Design the support that carries the wrist side of a 300 mm silicon wafer on a robot hand, touching it at one point of its lower edge with 0.56 N. It is glued into a pocket of 25.2 × 9.2 mm, 0.5 mm deep, in an alumina plate, on 0.1 mm of epoxy, long side pointing at the wafer's centre; taking the middle of the pad's base as datum, the plate's top is 0.4 mm up and the wafer's edge 1.9 mm up, directly above, though a wafer may lie 2 mm nearer the tips or 8 mm nearer the wrist. The hand works in vacuum at up to 120 °C, accelerates at up to 0.75 m/s² with friction alone to hold the wafer, and may bring no metal to it; 300 supports are needed a year.

One point of contact, wherever the wafer lies, calls for a ridge along the pad. It rises outward at 4 degrees, from 1.0 to 2.8 mm above the base, and passes through 1.9 mm at the middle. The slope keeps the wafer's back off the pad and, at an assumed friction of 0.3, leaves 0.3 − tan 4° = 0.23 g. Smooth, dry sapphire may give only half that friction, which leaves 0.08 g, or 0.78 m/s²: barely enough for the arm's 0.75 m/s², so the arm must go no harder.

The roof falls 8 degrees to each side, so a small tilt cannot move the contact to a corner. The ridge is rounded to 3 mm to spare the silicon.

Sapphire is hard, metal-free and close to alumina in expansion. The pad is ground from a block: base and sides first, then the roof from the base, with the ridge lapped last.

At 25 × 9 mm it has 0.1 mm of play all round in the pocket, and its ramp runs 12.5 mm past the nominal edge, enough for the 8 mm case. The lowest roof edge is 0.46 mm high, not a feather edge.

CAD program (FreeCAD, mm):

```python
"""Rear pad. The origin is the middle of its base's low end, 12.5 mm nearer the wafer's centre than the middle
of the base. X runs outward from the wafer's centre, and Z up."""

from math import cos, radians, sin, tan

import FreeCAD as App
import Part
from FreeCAD import Vector

WAFER_D = 300
WAFER_Z = 4  # from the plate's underside to where the wafer's lower edge meets the ridge
THICK = 2.5
SEAT_DEPTH = 0.5  # of the pocket
BOND = 0.1  # epoxy under the pad, kept at this thickness by glass spacer beads in it
REAR_FROM, REAR_LENGTH, REAR_W = 137.5, 25, 9
RAMP_ANGLE = 4  # along the ridge
ROOF_ANGLE = 8  # to each side of it
RIDGE_R = 3  # lapped, so that the wafer's edge bears on no sharp arris
PAD_CORNER = 0.8
SEAT_Z = THICK - SEAT_DEPTH
PAD_Z = SEAT_Z + BOND


def ridge_height(radius):
    """Height of a pad's ridge above its base, so far from the wafer's centre."""
    return WAFER_Z - PAD_Z + (radius - WAFER_D / 2) * tan(radians(RAMP_ANGLE))


start = REAR_FROM
length = REAR_LENGTH
width = REAR_W
height = 2 * ridge_height(start + length)

block = Part.makeBox(length, width, height, Vector(0, -width / 2, 0))
block = block.makeFillet(PAD_CORNER, [e for e in block.Edges if e.BoundBox.ZLength > height / 2])

# Section of the roof, with the top of its rounded ridge at the origin
lean = radians(ROOF_ANGLE)
y = RIDGE_R * sin(lean)
z = RIDGE_R * (cos(lean) - 1)
eaves_z = z - (width - y) * tan(lean)
ridge = Part.Arc(Vector(0, -y, z), Vector(0, 0, 0), Vector(0, y, z)).toShape()
sides = Part.makePolygon([
    Vector(0, y, z),
    Vector(0, width, eaves_z),
    Vector(0, width, -height),
    Vector(0, -width, -height),
    Vector(0, -width, eaves_z),
    Vector(0, -y, z),
])
section = Part.Face(Part.Wire([ridge] + sides.Edges))

# The roof runs past both ends of the block, and climbs along the ramp
roof = section.translated(Vector(-1, 0, 0)).extrude(Vector(length + 2, 0, 0))
ramp = App.Placement(Vector(0, 0, ridge_height(start)), App.Rotation(Vector(0, 1, 0), -RAMP_ANGLE))
roof = roof.transformed(ramp.toMatrix())

result = block.common(roof)
Part.show(result)
```
